Two of these, front and rear, carry a 210 kg unmanned helicopter over its cargo. Each spans from one skid to the other, 984 mm between centres, and bolts up against two 25 mm round posts with M10 threads, 300 mm apart, whose ends lie 422 mm above the skids' top faces. Each foot is welded to an aluminium skid 110 mm wide, centred 161 mm further from the aircraft's middle, fore or aft, than the posts, to spread the stance. It must pass outside a cargo tray 550 mm wide, whose top is 327 mm above the skids, and spring back from a level landing at 2 g, which puts up to 1.13 kN on a foot; 40 are made a year.

The arch is also the spring, so it is one continuous strip from skid to skid. The moments of its two legs balance across the top and mostly spare the posts.

It is 15 mm 6061 plate, cut flat by laser and rolled. Each leg rises in a wide bow of 515 mm radius, which clears the tray, and turns into the flat top on one of 175 mm. The flat is 409 mm long, so both posts meet a level face.

The worst section is at the bolts. There the strip is 64 mm wide, less an 11 mm hole: 1,133 N x 342 mm = 387 N m on 1,990 mm³, or 195 MPa. With the twist from the offset foot it comes to about 217. 6061-T6 typically yields at about 275, but plate is guaranteed only 240, so the arch springs back from 2 g with about 10% in hand. A flat top only 56 mm wide would reach about 260 at the bolts, 8% over, and might keep a set. A harder landing still calls for an inspection.

The legs are 52 to 56 mm wide for most of their length. At the foot they flare to 168 mm, which gives a long weld where heat has softened the metal.

The part in CadQuery (millimetres):

```python
"""Leg arch. Two legs in one bow; the feet flare along the skids.

x = 0 lies midway between the front and rear arches, y = 0 midway between the skids, and the skids' top faces at z = 18.
"""

import math
import cadquery as cq

FRAME_Y = 150
SKID_Z = 10
SKID_T = 8
ARCH_REACH = 282
ARCH_T = 15
ARCH_TOP = 440
CLEAR = {3: 3.4, 4: 4.5, 5: 5.5, 6: 6.6, 8: 9, 10: 11, 12: 13}


def sin(a):
    return math.sin(math.radians(a))


def cos(a):
    return math.cos(math.radians(a))


def curve(knots, values):
    """A natural cubic spline through rows of values."""
    h, count = [b - a for a, b in zip(knots, knots[1:])], len(knots)
    bends = []
    for v in zip(*values):
        c, d, m = [0.0] * count, [0.0] * count, [0.0] * count
        for i in range(1, count - 1):
            pivot = 2 * (h[i - 1] + h[i]) - h[i - 1] * c[i - 1]
            c[i], d[i] = h[i] / pivot, (6 * ((v[i + 1] - v[i]) / h[i] - (v[i] - v[i - 1]) / h[i - 1]) - h[i - 1] * d[i - 1]) / pivot
        for i in range(count - 2, 0, -1):
            m[i] = d[i] - c[i] * m[i + 1]
        bends.append(m)

    def at(s):
        i = min(max(sum(k <= s for k in knots) - 1, 0), count - 2)
        a, b = (knots[i + 1] - s) / h[i], (s - knots[i]) / h[i]
        return [a * p + b * q + ((a**3 - a) * m[i] + (b**3 - b) * m[i + 1]) * h[i] ** 2 / 6 for p, q, m in zip(values[i], values[i + 1], bends)]
    return at


FOOT_LEAN, LEG_FLAT, LEG_R, LEG_TURN, LEG_Y = 4, 18, 515, 42, 496
KNEE_R = (ARCH_TOP - ARCH_T / 2 - SKID_Z - SKID_T - 0.5 - LEG_FLAT * (cos(FOOT_LEAN) + cos(FOOT_LEAN + LEG_TURN)) - LEG_R * (sin(FOOT_LEAN + LEG_TURN) - sin(FOOT_LEAN))) / (1 - sin(FOOT_LEAN + LEG_TURN))
LEG_PATH = [(LEG_FLAT, None), (LEG_R * math.radians(LEG_TURN), LEG_R), (LEG_FLAT, None), (KNEE_R * math.radians(90 - FOOT_LEAN - LEG_TURN), KNEE_R)]  # length, radius
LEG_ROWS = [(0, 443, 168), (18, 440, 138), (40, 436, 104), (72, 428, 70), (125, 413, 53), (210, 382, 52), (320, 344, 52), (410, 313, 54), (500, 290, 60), (570, ARCH_REACH + 1, 64), (640, ARCH_REACH, 64), (760, ARCH_REACH, 64)]  # the flat top is wider, for its bolt holes
leg_row = curve([r[0] for r in LEG_ROWS], LEG_ROWS)


def walked(path, start, heading, run):
    """Where a path of straights and turns (left for a positive radius) has come to after run, and its heading in degrees."""
    (u, v), a = start, math.radians(heading)
    for length, r in [*path, (1e4, None)]:
        step = min(length, run)
        b = a + step / r if r else a
        u, v = (u + r * (math.sin(b) - math.sin(a)), v - r * (math.cos(b) - math.cos(a))) if r else (u + step * math.cos(a), v + step * math.sin(a))
        a, run = b, run - step
    return (u, v), math.degrees(a)


def strip(plane, path, start, heading, thick):
    """The section of a bent sheet, about its middle line."""
    runs = [sum(length for length, _ in path[:k]) for k in range(len(path) + 1)]

    def edge(run, off):
        (u, v), a = walked(path, start, heading, run)
        return u - sin(a) * off, v + cos(a) * off

    there = [(r, a, b) for (_, r), a, b in zip(path, runs, runs[1:])]
    back = [(r, b, a) for r, a, b in reversed(there)]
    section = plane.moveTo(*edge(0, -thick / 2))
    for off, stretches in ((-thick / 2, there), (thick / 2, back)):
        if stretches is back:
            section = section.lineTo(*edge(runs[-1], off))
        for r, a, b in stretches:
            section = section.threePointArc(edge((a + b) / 2, off), edge(b, off)) if r else section.lineTo(*edge(b, off))
    return section.close()


LEG_START = ((LEG_Y, SKID_Z + SKID_T + 0.5), 90 + FOOT_LEAN)
LEG_RUN = sum(length for length, _ in LEG_PATH)
ARCH_FLAT = 2 * walked(LEG_PATH, *LEG_START, LEG_RUN)[0][0]
ARCH_RUN = 2 * LEG_RUN + ARCH_FLAT

sections = []
for run in (-3, 8, 18, 29, 40, 55, 72, 95, *range(125, 680, 35), 720, ARCH_RUN / 2 + 5):
    _, middle, width = leg_row(run)
    if run > 0:
        (y, z), a = walked(LEG_PATH, *LEG_START, run)
    else:
        (y, z), a = LEG_START
        y, z = y + cos(a) * run, z + sin(a) * run
    sections.append(cq.Wire.makePolygon([cq.Vector(middle + u * width / 2, y - sin(a) * v * ARCH_T, z + cos(a) * v * ARCH_T) for u, v in ((-1, -1), (1, -1), (1, 1), (-1, 1))], close=True))

bolt_hole = (
    cq.Workplane("XY", origin=(ARCH_REACH, FRAME_Y, ARCH_TOP + 1))
    .circle(CLEAR[10] / 2)
    .extrude(-(ARCH_T + 2))
)
arch = (
    strip(cq.Workplane("YZ", origin=(200, 0, 0)), [*LEG_PATH, (ARCH_FLAT / 2, None)], *LEG_START, ARCH_T)
    .extrude(400)
    .intersect(cq.Workplane(obj=cq.Solid.makeLoft(sections)))
    .cut(bolt_hole)
    .mirror("XZ", union=True)
)

result = arch
```
